Main body of a battery quadcopter. Datum: x right and y forward from the middle, z up from the ground.

- Two battery packs, 70.6 wide, 100 high and 181.5 mm long ahead of their caps, slide in from the rear. That width and height are at the seam with the cap, y = -123; from there each side tapers by 0.6°, to 66.8 x 96.2 mm at the front. Centres at x = ±36.3, z = 368.5; front faces stop at y = 58.5. Each weighs 1.7 kg and sees 3 g.
- Four metal arm brackets with pins at (±104, ±138) bear upward at z = 313.8. Each has three 4.8 mm spigots, 2.1 mm high, tapped M3, at (±81.4, ±128.0), (±79.5, ±144.2) and (±64.5, ±149.6).
- A metal frame between them takes the arm loads and holds the body by four M4 screws at (±62, ±56), z = 303.
- A 134 x 100 mm power board stands ahead of the packs.
- Flight electronics lie above the packs, sealed from rain under a lid with 14 M2.5 screws.
- The underside is open for service.
- -20 to 40 °C; 400 a year.

The body must guide two packs, keep the electronics dry and locate on metal brackets without taking the arms' moments. I mould it in one piece in glass-filled nylon with walls of about 2.2 mm, so that bay, chassis and deck have no joints to seal. The openings into the room under the lid are sealed at assembly: the cable way with sealant round its leads, the 6 mm vent with a waterproof membrane, and the pivot of each pack's latch with an O-ring.

A slide drawn out to the rear forms the bay, which therefore tapers by 0.6°. Rails leave 0.8 mm beside each pack's outer flank, and four ribs on the front wall stop it. The lower half of the mould forms the chassis. At the arm mouths the mould's halves shut on each other, so those edges lean 3°.

The spigot holes are 5.5 mm. Their 0.35 mm of play each way lets the nylon move by 0.2% over the 165 mm or so from the centre to a bracket's spigots.

The deck is sunk below its rim. Its 14 lid bosses rise 5 mm above the rim and take heat-set inserts. Those holes are drilled in a jig after moulding, because the lid may shrink differently.

The part in CadQuery (millimetres):

```python
"""Airframe. One moulding: chassis with four ears, pack bay, nose and avionics deck."""

import math
import cadquery as cq

CORNERS = [(1, 1), (-1, 1), (-1, -1), (1, -1)]  # front right, front left, rear left, rear right
SIDES = (1, -1)
HINGE_X, HINGE_Y = 104, 138
ROOT_ANGLE = 38  # the arm leaves its ear at this angle from x
WALL = 2.2
SLIDE_DRAFT, DRAFT = 0.6, 1.0
SHUT_DRAFT = 3  # the edges of the arm mouths and beam notches lean so, for the mould's halves shut on each other there
COVE_R, ROOT_COVE_R = WALL / 2, 0.6  # in the corners between walls, and at the roots of ribs and wells
CHASSIS_TOP, CHASSIS_EDGE, BELLY_Z = 316, 0.8, 278
RIM_Z, CEILING_Z = BELLY_Z + WALL, CHASSIS_TOP - WALL
CHASSIS_HALF, CHASSIS_FRONT, CHASSIS_REAR, EAR_ROOT_X, EAR_ROOT_Y = 78.8, 164, 147.5, 31.6, 104
DECK_RIM_Z, DECK_RIM, DECK_REAR = 429, 2.4, -136
FUSELAGE_PLAN = [(77.6, DECK_REAR, 20), (74.9, 126, 14), (39, 161, 14)]  # right half, at the rim
WALL_END_Y = -104  # the flanks stop here, so that a hand can grip the packs
BULKHEAD_Y, BULKHEAD_T = 62.5, 2.4
BAY_SIDE, BAY_PLAY, RAIL_T, RAIL_H, SIDE_RAIL_Z = (76.4, 75.3), 0.8, 1.4, 10, 33
PACK_STOP_X, PACK_STOP_Z, PACK_STOP_T = 18, 39, 2  # four ribs on the bulkhead stop each pack, from its middle
POCKET_X, POCKET_Y, POCKET_Z = 24, -90, 427  # room for each pack latch
COVER_SCREWS = [(13, -127.5), (68, -108.5), (68, -42), (68, 7), (68, 58), (66, 121), (41, 147.5)]
COVER_BOSS_D, COVER_BOSS_Z = 7, 434
INSERT_HOLE = 3.5
INSERT_L = 4
INSERT_CORE = 2.6
DECK_SLOT = (-6, 89, 24, 9)  # cable way: x, y, length, width
VENT_HOLE = 6
DECK_VENT = (-40, 96)
PORT_Y, PORT_Z, PORT_D = -14, 297, 16  # M12 service socket in the left flank
RIB_T, RIB_Z = 1.4, 309
LENS_X = 39
LENS_Y = -75
MOUTH_U = 10
MOUTH_V = (-5.2, 41)
WALL_U = -12.2
BRACKET_SCREWS = [(-24, 6), (-15.5, 20), (-24, 33.5)]
SPIGOT_HOLE = 5.5
SPIGOT_LEAD = 0.4
PIN_WAY = 10
SPRING_OD = 5
SPRING_WIRE = 0.9
LAMP_SIZE = (12, 24)
LEG_TOP = (87.7, 61, 290)
BEAM_Y = 56
BEAM_TOP = 303
BEAM_END = 24
BEAM_SCREW_X = 62
PACK_X, PACK_Y, PACK_Z = 36.3, -123, 368.5
PACK_W = 70.6
PACK_H = 100
CASE_L = 181.5
PLUG_Z = -22
PLUG_SIZE = (32, 12)
LATCH_PIVOT = (42, -100)
LATCH_Z = 419.4
LATCH_T = 7
LATCH_SPRING_X = 8
LATCH_SHOULDER = (4, 10)
LATCH_GLAND = (5.6, 2.3)
LATCH_BOSS_Z = LATCH_Z + LATCH_T + LATCH_SHOULDER[1] - 0.1
POWER_Z = 364
POWER_SCREWS = (62, 44, -32)
CONTROLLER = (0, -26, 44, 80, [(x, y) for x in (18, -18) for y in (36, -36)], 425.5)
GNSS_REAR = (0, -103, 30, 34, [(11, 13), (-11, -13)], 426)
GNSS_FRONT = (0, 132, *GNSS_REAR[2:5], 423.5)
TRAFFIC = (40, 96, 26, 34, [(9, 13), (-9, -13)], 424)
DECK_UNITS = [CONTROLLER, GNSS_REAR, GNSS_FRONT, TRAFFIC]
LAMP_PAD_Z = 422.5
TAP_BOSS, TAP_HOLE, TAP_DEPTH = 4.8, 1.8, 5.5


def tan(degrees):
    return math.tan(math.radians(degrees))


def polar(radius, degrees):
    return radius * math.cos(math.radians(degrees)), radius * math.sin(math.radians(degrees))


def both(half):
    """A whole outline from its right half."""
    return [*half, *[(-x, *rest) for x, *rest in half[::-1]]]


def oblong(x0, y0, x1, y1, radius=0):
    return [(x0, y0, radius), (x1, y0, radius), (x1, y1, radius), (x0, y1, radius)]


def ways(corners, k):
    """A corner of an outline, and the directions in which the outline comes to it and leaves it."""
    before, here, after = (cq.Vector(*c[:2]) for c in (corners[k - 1], corners[k], corners[(k + 1) % len(corners)]))
    return here, (here - before).normalized(), (after - here).normalized()


def drawn_in(corners, inset):
    """Corners (x, y) or (x, y, radius) of an outline, moved in by inset, anticlockwise."""
    if sum(a[0] * b[1] - a[1] * b[0] for a, b in zip(corners, [*corners[1:], corners[0]])) < 0:
        corners = corners[::-1]
    moved = []
    for k, corner in enumerate(corners):
        here, a, b = ways(corners, k)
        point = here + cq.Vector(0, 0, 1).cross(a + b) * (inset / (1 + a.dot(b)))
        moved.append((point.x, point.y, max(corner[2] - math.copysign(1, a.cross(b).z) * inset, 0.3) if corner[2:] and corner[2] else 0))
    return moved


def outline(corners, inset=0.0, z=0.0, plane=cq.Plane.XY()):
    """A wire through corners, each rounded by its radius, at height z over the plane."""
    corners = drawn_in(corners, inset)
    turns = []
    for k, (_, _, radius) in enumerate(corners):
        here, a, b = ways(corners, k)
        points = [here]
        if radius:
            half = a.getAngle(b) / 2
            reach, depth = radius * math.tan(half), radius * (1 / math.cos(half) - 1)
            points = [here - a * reach, here + (b - a).normalized() * depth, here + b * reach]
        turns.append([plane.toWorldCoords((p.x, p.y, z)) for p in points])
    edges = []
    for turn, following in zip(turns, [*turns[1:], turns[0]]):
        if len(turn) == 3:
            edges.append(cq.Edge.makeThreePointArc(*turn))
        edges.append(cq.Edge.makeLine(turn[-1], following[0]))
    return cq.Wire.assembleEdges(edges)


def drafted(corners, level, z0, z1, draft, inset=0.0, plane=cq.Plane.XY()):
    """A prism from z0 to z1 that has the outline at level and narrows upward by draft."""
    return cq.Solid.makeLoft([outline(corners, inset + (z - level) * tan(draft), z, plane) for z in (z0, z1)], True)


def post(x, y, d, tip, root, draft=DRAFT, plane=cq.Plane.XY()):
    """A drafted boss or core pin that is d across at its tip."""
    way = plane.zDir * math.copysign(1, root - tip)
    return cq.Solid.makeCone(d / 2, d / 2 + abs(root - tip) * tan(draft), abs(root - tip), plane.toWorldCoords((x, y, tip)), way)


def hole(start, way, d, depth):
    return cq.Solid.makeCylinder(d / 2, depth, cq.Vector(start), cq.Vector(way))


def drilled(start, way, d, depth):
    """A blind hole with the drill's point."""
    end = cq.Vector(start) + cq.Vector(way) * depth
    return hole(start, way, d, depth).fuse(cq.Solid.makeCone(d / 2, 0, 0.3 * d, end, cq.Vector(way)))


def lead_in(mouth, way, d, size=0.4):
    """The chamfer at the mouth of a bore."""
    return cq.Solid.makeCone(d / 2 + size, d / 2, size, cq.Vector(mouth), cq.Vector(way))


def group(solids):
    """Several solids on one stack, to be joined or cut together."""
    return cq.Workplane().newObject(solids)


def beyond(plane, offset=0.0):
    """The room on the side of a plane to which its normal points."""
    return cq.Workplane(plane).workplane(offset=offset).box(1000, 1000, 500, centered=(True, True, False))


def corners_of(body, where, inside=False):
    """The sharp outside edges of a body, or its sharp inside corners, whose middles are where they should be."""
    shape, sharp = body.val(), []
    for edge in shape.Edges():
        middle = edge.positionAt(0.5)
        if not where(middle):
            continue
        faces = edge.ancestors(shape, "Face").Faces()
        if len(faces) < 2:
            continue
        a, b = (face.normalAt(middle).normalized() for face in faces[:2])
        # a step out of one face and into the other ends in the material only at an inside corner
        if a.cross(b).Length > 0.3 and shape.isInside(middle + (a - b) * 0.01) == inside:
            sharp.append(edge)
    return body.newObject(sharp)


FORWARD = cq.Plane((0, 0, 0), (-1, 0, 0), (0, 1, 0))  # sections across the aircraft: local y is height, local z is forward


def on_ear(u, v, sx=1, sy=1):
    c, s = polar(1, ROOT_ANGLE)
    return sx * (HINGE_X + u * c - v * s), sy * (HINGE_Y + u * s + v * c)


def bay_plane(z):
    """The bay's floor and roof follow the slide's draft: z is the height at the packs' seam."""
    return cq.Plane((0, PACK_Y, z), (1, 0, 0), (0, math.copysign(tan(SLIDE_DRAFT), z - PACK_Z), 1))


BAY_FLOOR, BAY_ROOF = PACK_Z - PACK_H / 2 - 0.1, PACK_Z + PACK_H / 2 + BAY_PLAY
BULKHEAD = cq.Plane((0, BULKHEAD_Y, POWER_Z), (-1, 0, 0), (0, 1, -tan(SLIDE_DRAFT)))
SOCKET_Y = PACK_Z + PLUG_Z - POWER_Z  # the pack sockets, on the power board
POWER_HOLES = [*[(side * POWER_SCREWS[0], y) for y in POWER_SCREWS[1:] for side in SIDES], (0, SOCKET_Y)]
COVER_HOLES = [(side * x, y) for x, y in COVER_SCREWS for side in SIDES]
EAR_SCREWS = [on_ear(u, v, *corner) for corner in CORNERS for u, v in BRACKET_SCREWS]
PIN_SPOTS = [(sx * HINGE_X, sy * HINGE_Y) for sx, sy in CORNERS]
BEAM_SPOTS = [(sx * BEAM_SCREW_X, sy * BEAM_Y) for sx, sy in CORNERS]
EAR = [(CHASSIS_HALF, EAR_ROOT_Y, 4), (*on_ear(MOUTH_U, MOUTH_V[0]), 8), (*on_ear(MOUTH_U, MOUTH_V[1]), 3)]
NOSE_X = EAR_ROOT_X + (EAR[2][0] - EAR_ROOT_X) * (CHASSIS_FRONT - CHASSIS_REAR) / (EAR[2][1] - CHASSIS_REAR)
CHASSIS_PLAN = both([(EAR_ROOT_X, -CHASSIS_REAR, 12), *[(x, -y, r) for x, y, r in EAR[::-1]], *EAR, (NOSE_X, CHASSIS_FRONT, 6)])


def screw_spots(unit):
    return [(unit[0] + x, unit[1] + y) for x, y in unit[4]]


def bay_core():
    """What the slide leaves open: the pack bay with its guide rails, and the two latch pockets."""
    def flank(z):
        return BAY_SIDE[0] + (BAY_SIDE[1] - BAY_SIDE[0]) * (z - BAY_FLOOR) / (BAY_ROOF - BAY_FLOOR), z

    guide, half, rear = PACK_X + PACK_W / 2 + BAY_PLAY, RAIL_T / 2, PACK_Y - 30
    side_rails = [p for z in (PACK_Z - SIDE_RAIL_Z, PACK_Z + SIDE_RAIL_Z) for p in (flank(z - half), (guide, z - half), (guide, z + half), flank(z + half))]
    tunnel = [(half, BAY_FLOOR + RAIL_H), (half, BAY_FLOOR), flank(BAY_FLOOR), *side_rails, flank(BAY_ROOF), (half, BAY_ROOF), (half, BAY_ROOF - RAIL_H)]
    core = cq.Workplane(obj=drafted(both(tunnel), PACK_Y, rear, BULKHEAD_Y + 5, SLIDE_DRAFT, plane=FORWARD)).cut(beyond(BULKHEAD))
    core = corners_of(core, lambda p: p.y > PACK_Y).fillet(COVE_R)
    pocket = [(POCKET_X, BAY_ROOF - 5), flank(BAY_ROOF - 5), flank(POCKET_Z), (POCKET_X, POCKET_Z, COVE_R)]
    grip = oblong(PACK_X, BAY_FLOOR, CHASSIS_HALF + 6, POCKET_Z)
    for side in SIDES:
        for section, end in ((pocket, POCKET_Y), (grip, WALL_END_Y)):
            core = core.union(group([drafted([(side * x, *rest) for x, *rest in section], PACK_Y, rear, end, SLIDE_DRAFT, plane=FORWARD)]))
    return core


def under_core():
    """What the lower half of the mould leaves open: chassis, nose, arm mouths and beam notches."""
    floor = cq.Workplane(obj=drafted(both(FUSELAGE_PLAN), DECK_RIM_Z, CEILING_Z - 2, CHASSIS_TOP + 10, SLIDE_DRAFT, WALL))
    floor = floor.cut(beyond(bay_plane(BAY_FLOOR - WALL)))
    nose = (
        cq.Workplane(obj=drafted(both(FUSELAGE_PLAN), DECK_RIM_Z, CEILING_Z - 2, DECK_RIM_Z, SLIDE_DRAFT, WALL))
        .cut(beyond(bay_plane(BAY_ROOF)))
        .intersect(beyond(BULKHEAD, BULKHEAD_T))
        .union(floor)
    )
    nose = corners_of(nose, lambda p: p.z > CEILING_Z).fillet(COVE_R)
    core = (
        cq.Workplane(obj=drafted(CHASSIS_PLAN, CHASSIS_TOP, RIM_Z - 1, CEILING_Z, DRAFT, WALL))
        .faces(">Z").edges().fillet(COVE_R)
        .union(nose)
    )
    for sx, sy in CORNERS:
        mouth = [on_ear(u, v, sx, sy) for u, v, _ in oblong(WALL_U, MOUTH_V[0] - 8, MOUTH_U + 5, MOUTH_V[1] + 9)]
        core = core.union(group([drafted(mouth, CEILING_Z, RIM_Z - 1, CEILING_Z, SHUT_DRAFT)]))
        notch = oblong(sx * (CHASSIS_HALF - 6), sy * (LEG_TOP[1] - BEAM_END / 2), sx * (CHASSIS_HALF + 4), sy * (LEG_TOP[1] + BEAM_END / 2))
        core = core.union(group([drafted(notch, BEAM_TOP, RIM_Z - 1, BEAM_TOP, SHUT_DRAFT, -0.3)]))
    return core


def deck_well():
    """The sunk deck for the avionics"""
    (x0, y0, _), (x1, y1, _) = FUSELAGE_PLAN[:2]
    step_y, step_x = POCKET_Y - DECK_RIM + WALL, POCKET_X + DECK_RIM - WALL + 0.2
    plan = both([(step_x, DECK_REAR, 5), (step_x, step_y, 2), (x0 + (x1 - x0) * (step_y - y0) / (y1 - y0), step_y, 5), *FUSELAGE_PLAN[1:]])
    return (
        cq.Workplane(obj=drafted(plan, DECK_RIM_Z, BAY_ROOF - 4, DECK_RIM_Z + 1, -DRAFT, DECK_RIM))
        .intersect(beyond(bay_plane(BAY_ROOF + WALL)))
        .faces("<Z").edges().fillet(COVE_R)
    )


def bulkhead_holes():
    """Windows for the pack sockets, and the power board's screws"""
    w, h = (PLUG_SIZE[0] + 1) / 2, (PLUG_SIZE[1] + 1) / 2
    windows = [outline(oblong(side * PACK_X - w, SOCKET_Y - h, side * PACK_X + w, SOCKET_Y + h, 1), z=-1, plane=BULKHEAD) for side in SIDES]
    screws = [cq.Wire.makeCircle(1.7, BULKHEAD.toWorldCoords((x, y, -1)), BULKHEAD.zDir) for x, y in POWER_HOLES]
    way = cq.Vector(0, (BULKHEAD_T + 1) / BULKHEAD.zDir.y, 0)  # straight forward, to the front of the leaning bulkhead
    return group([cq.Solid.extrudeLinear(wire, [], way) for wire in [*windows, *screws]])


def deck_z(y):
    return BAY_ROOF + WALL - (y - PACK_Y) * tan(SLIDE_DRAFT)


def spigot_holes(z, way):
    """Through a wall, countersunk on the side from which the spigots enter"""
    return [hole((x, y, z), (0, 0, way), SPIGOT_HOLE, WALL).fuse(lead_in((x, y, z), (0, 0, way), SPIGOT_HOLE, SPIGOT_LEAD)) for x, y in EAR_SCREWS]


drilled_holes = True

fuselage, edge_z = drafted(both(FUSELAGE_PLAN), DECK_RIM_Z, CHASSIS_TOP - 1, DECK_RIM_Z, SLIDE_DRAFT), CHASSIS_TOP - CHASSIS_EDGE

# the room over the chassis, which runs into the fuselage's foot in a cove
ledge = cq.Workplane(obj=cq.Solid.extrudeLinear(outline(CHASSIS_PLAN, -5, CHASSIS_TOP), [], cq.Vector(0, 0, 5))).cut(group([fuselage]))
ledge = ledge.newObject(ledge.faces("<Z").val().innerWires()[0].Edges()).fillet(COVE_R)

frame = (
    cq.Workplane(obj=drafted(CHASSIS_PLAN, CHASSIS_TOP, RIM_Z, edge_z, DRAFT))
    .union(group([drafted(CHASSIS_PLAN, edge_z, edge_z, CHASSIS_TOP + 1.5, 45, -CHASSIS_EDGE * tan(DRAFT)), fuselage]))
    .cut(ledge)
    .cut(under_core())
    .cut(bay_core())
    .cut(deck_well())
)

for side in SIDES:  # ribs under the packs
    rib = oblong(side * PACK_X - RIB_T / 2, DECK_REAR + 4, side * PACK_X + RIB_T / 2, BULKHEAD_Y, RIB_T / 3)
    frame = frame.union(cq.Workplane(obj=drafted(rib, BAY_FLOOR, RIB_Z, BAY_FLOOR + 3, -SLIDE_DRAFT)).cut(beyond(bay_plane(BAY_FLOOR - 1))))
frame = corners_of(frame, lambda p: abs(abs(p.x) - PACK_X) < RIB_T and p.z < BAY_FLOOR, inside=True).fillet(ROOT_COVE_R)

stops = []
for x in [side * PACK_X + way * PACK_STOP_X for side in SIDES for way in SIDES]:
    for way in SIDES:
        stop = oblong(x - PACK_STOP_T / 2, PACK_Z + way * PACK_STOP_Z, x + PACK_STOP_T / 2, PACK_Z + way * (PACK_H / 2 - 0.5))
        stops.append(drafted(stop, BULKHEAD_Y, PACK_Y + CASE_L, BULKHEAD_Y + 1, -DRAFT, plane=FORWARD))
frame = frame.union(group(stops))

floor = {y: BAY_FLOOR + (y - PACK_Y) * tan(SLIDE_DRAFT) - WALL for _, y in BEAM_SPOTS}
frame = (
    frame.union(group([post(x, y, 9, BEAM_TOP, floor[y] + 1) for x, y in BEAM_SPOTS]))
    .cut(group([hole((x, y, BEAM_TOP), (0, 0, 1), 5, 6) for x, y in BEAM_SPOTS]))  # heat-set inserts M4
    .cut(group([post(x, y, 4.4, floor[y], BEAM_TOP + 5) for x, y in BEAM_SPOTS]))
)

foot = {(x, y): DECK_RIM_Z if abs(x) > POCKET_X and y < POCKET_Y else deck_z(y) for x, y in COVER_HOLES}
frame = (
    frame.union(group([post(x, y, COVER_BOSS_D, COVER_BOSS_Z, z - 1) for (x, y), z in foot.items()]))
    .cut(group([post(x, y, INSERT_CORE, z - 0.5, COVER_BOSS_Z, SLIDE_DRAFT) for (x, y), z in foot.items()]))
)

seats = [(x, y, unit[5]) for unit in DECK_UNITS for x, y in screw_spots(unit)]
frame = (
    frame.union(group([post(x, y, TAP_BOSS, z, deck_z(y) - 1) for x, y, z in seats]))
    .cut(group([hole((x, y, z), (0, 0, -1), TAP_HOLE, TAP_DEPTH) for x, y, z in seats]))
)

for side in SIDES:
    x, y = side * LATCH_PIVOT[0], LATCH_PIVOT[1]
    pip = post(-x - side * LATCH_SPRING_X, LATCH_Z + LATCH_T / 2, SPRING_OD - 2 * SPRING_WIRE - 0.3, POCKET_Y - 3, POCKET_Y + 1, plane=FORWARD)
    frame = (
        frame.union(group([post(x, y, 8.5, LATCH_BOSS_Z, DECK_RIM_Z - 1)]))
        .cut(group([post(x, y, LATCH_SHOULDER[0] + 0.15, LATCH_Z + LATCH_T, LATCH_BOSS_Z, SLIDE_DRAFT), hole((x, y, LATCH_BOSS_Z), (0, 0, -1), *LATCH_GLAND)]))
        .union(group([pip]))  # pip in the latch's spring
        .union(cq.Workplane(origin=(side * LENS_X, LENS_Y, LAMP_PAD_Z - 1)).box(LAMP_SIZE[0] - 2, LAMP_SIZE[1] - 4, 2))  # level seat for the lamp board
    )

frame = (
    frame.cut(bulkhead_holes())
    .cut(cq.Workplane(origin=(*DECK_SLOT[:2], BAY_ROOF - 5)).slot2D(*DECK_SLOT[2:]).extrude(10))
    .cut(group([hole((x, y, CEILING_Z - 1), (0, 0, 1), PIN_WAY, WALL + 2) for x, y in PIN_SPOTS]))
)
if drilled_holes:
    frame = (
        frame.cut(group([*spigot_holes(CEILING_Z, 1), hole((*DECK_VENT, BAY_ROOF - 5), (0, 0, 1), VENT_HOLE, 10)]))
        .cut(group([drilled((x, y, COVER_BOSS_Z), (0, 0, -1), INSERT_HOLE, INSERT_L) for x, y in COVER_HOLES]))  # heat-set inserts M2.5
        .cut(group([hole((-CHASSIS_HALF - 2, PORT_Y, PORT_Z), (1, 0, 0), PORT_D + 0.5, 7)]))
    )

result = frame
```
